The elbow motor of a robot must drive two gears deep inside its reducer. Your part makes that connection. Distances are from the motor's mounting face toward the reducer.

- Shaft: 19 mm diameter, shoulder at 5.7 mm, end at 40, key 6 mm wide and 20 long, M6 thread in the end.
- Lip seal for a 30 mm running surface, at 7 to 14 mm. The part enters it blind, from the motor's side.
- The reducer's central bore is 30 mm and starts at 51.5.
- The two gears have 36 teeth, module 1, 20 degrees, on axes 27 mm out, at 85 to 95 mm. The reducer ends at 107. A screw head may use the room up to 104, where the head of the elbow's pivot pin begins.

Peak torque is 5.1 N m, reversing, at up to 3,700 rpm in grease. We need 400 a year.

Axes 27 mm out and 36-tooth mates call for 18 teeth at module 1, with a 20 mm tip circle. I put them at 84 to 96 mm, 1 mm past the mates at each end.

The shaft is 19 mm, so a pinion this small can't fit over it. The part becomes a sleeve with a long nose. The sleeve is 30 mm outside, which is also the seal's running surface, and stops at 49 mm, before the reducer's bore. A cone 5 mm long leads it into the seal without turning the lip. The 20 mm nose has 5 mm of room all round in the bore. Behind the teeth it necks to 15 mm, under the 15.5 root, for the hob.

A long M6 screw runs through a 6.6 mm hole in the nose and pulls the sleeve onto the shaft's shoulder. The bore is blind, so a groove at the keyway's end catches the slotting tool's chips. It leaves 2.3 mm of wall, the thinnest place.

16MnCr5 is case-hardened for teeth and seal surface, then ground; the flanks stay as hobbed.

The model, in CadQuery:

```python
"""Elbow pinion."""

import math
import cadquery as cq


def polar(radius, angle):
    return (radius * math.cos(math.radians(angle)), radius * math.sin(math.radians(angle)))


LEAD = 0.5  # lead-in chamfer of seats, bores and shaft ends
BACKLASH = 0.06  # times the module, off each gear's tooth as hobbed
CLEAR = {3: 3.4, 4: 4.5, 5: 5.5, 6: 6.6, 8: 9, 10: 11, 12: 13.5}
RV_RECESS = 4
PILOT_LENGTH, SHAFT, SHAFT_LENGTH, KEY, KEY_LENGTH = 5, 19, 40, 6, 20
COLLAR = 0.7  # a motor shaft's shoulder, beyond the pilot
ELBOW_SEAL = (30, 47, 7)
SEAL_LEAD = (3.5, 5)  # off the diameter, long: the cone that leads a shaft into its seal, DIN 3760
HEAD_Z = (-120, -48)
ELBOW_OUT = HEAD_Z[1] - RV_RECESS
FORE_SIDE = 42
ADAPTER_THICK = 13
ELBOW_MOTOR_X = FORE_SIDE + ADAPTER_THICK

MODULE, TEETH, GEAR_START, GEAR_END = 1, 18, 11, 23
KEYWAY_OVER, CHIP_GROOVE = 2.8, (4, 3.2)


def teeth(sketch, m, count):
    """An involute spur gear of 20 degrees, with a tooth on +x."""
    step, angle = 360 / count, math.radians(20)
    pitch = m * count / 2
    base, root, tip = pitch * math.cos(angle), pitch - 1.25 * m, pitch + m
    foot = max(base, root + 0.4 * m)
    middle = (foot + tip) / 2

    def half(r):
        roll = math.acos(base / r)
        return math.degrees((math.pi / 2 * m - BACKLASH * m) / (2 * pitch) + math.tan(angle) - angle - math.tan(roll) + roll)

    sketch = sketch.moveTo(*polar(foot, -half(foot)))
    for k in range(count):
        a = k * step
        sketch = (
            sketch.threePointArc(polar(middle, a - half(middle)), polar(tip, a - half(tip)))
            .lineTo(*polar(tip, a + half(tip)))
            .threePointArc(polar(middle, a + half(middle)), polar(foot, a + half(foot)))
            .threePointArc(polar(root, a + step / 2), polar(foot, a + step - half(foot)))
        )
    return sketch.close()


# A sleeve on the motor's shaft, with a long nose that reaches through the reducer; z = 0 is the reducer's output face.
reach = ELBOW_MOTOR_X - ELBOW_OUT
mouth, floor = reach - PILOT_LENGTH - COLLAR, reach - SHAFT_LENGTH - 1
tip, neck, seat, bore = MODULE * (TEETH + 2) / 2, 15 / 2, ELBOW_SEAL[0] / 2, SHAFT / 2
neck_end, seat_start = GEAR_END + 14, floor - 8

pinion = (
    cq.Workplane("XZ")
    .polyline([
        (0, GEAR_START),
        (tip - LEAD, GEAR_START),
        (tip, GEAR_START + LEAD),
        (tip, GEAR_END - LEAD),
        (tip - LEAD, GEAR_END),
        (neck, GEAR_END),
        (neck, neck_end),
        (tip - LEAD, neck_end),
        (tip, neck_end + LEAD),
        (tip, seat_start),
        (seat - SEAL_LEAD[0] / 2, seat_start),
        (seat, seat_start + SEAL_LEAD[1]),
        (seat, mouth - LEAD),
        (seat - LEAD, mouth),
        (0, mouth),
    ])
    .close()
    .revolve(360, (0, 0, 0), (0, 1, 0))
)

# The bore; its floor is square.
shaft_bore = (
    cq.Workplane("XZ")
    .polyline([(0, floor), (bore, floor), (bore, mouth - LEAD), (bore + LEAD, mouth), (0, mouth)])
    .close()
    .revolve(360, (0, 0, 0), (0, 1, 0))
)
pinion = pinion.cut(shaft_bore)

# Where the keyway runs, from the chip groove to the mouth of the bore.
start, end = mouth - KEY_LENGTH - 6, mouth

screw_hole = cq.Workplane("XY", origin=(0, 0, GEAR_START)).circle(CLEAR[6] / 2).extrude(start - GEAR_START)
pinion = pinion.cut(screw_hole)

blank = cq.Workplane("XY", origin=(0, 0, GEAR_START)).circle(MODULE * (TEETH + 4) / 2)
gaps = teeth(blank, MODULE, TEETH).extrude(GEAR_END - GEAR_START)
pinion = pinion.cut(gaps)

chip_groove = (
    cq.Workplane("XY", origin=(0, 0, start - CHIP_GROOVE[0]))
    .circle(bore + CHIP_GROOVE[1])
    .extrude(CHIP_GROOVE[0])
)
pinion = pinion.cut(chip_groove)

key_reach = bore + KEYWAY_OVER * KEY / 6
keyway = (
    cq.Workplane("XY", origin=(0, 0, start))
    .center(key_reach / 2, 0)
    .rect(key_reach, KEY)
    .extrude(end - start)
)
pinion = pinion.cut(keyway)

result = pinion
```
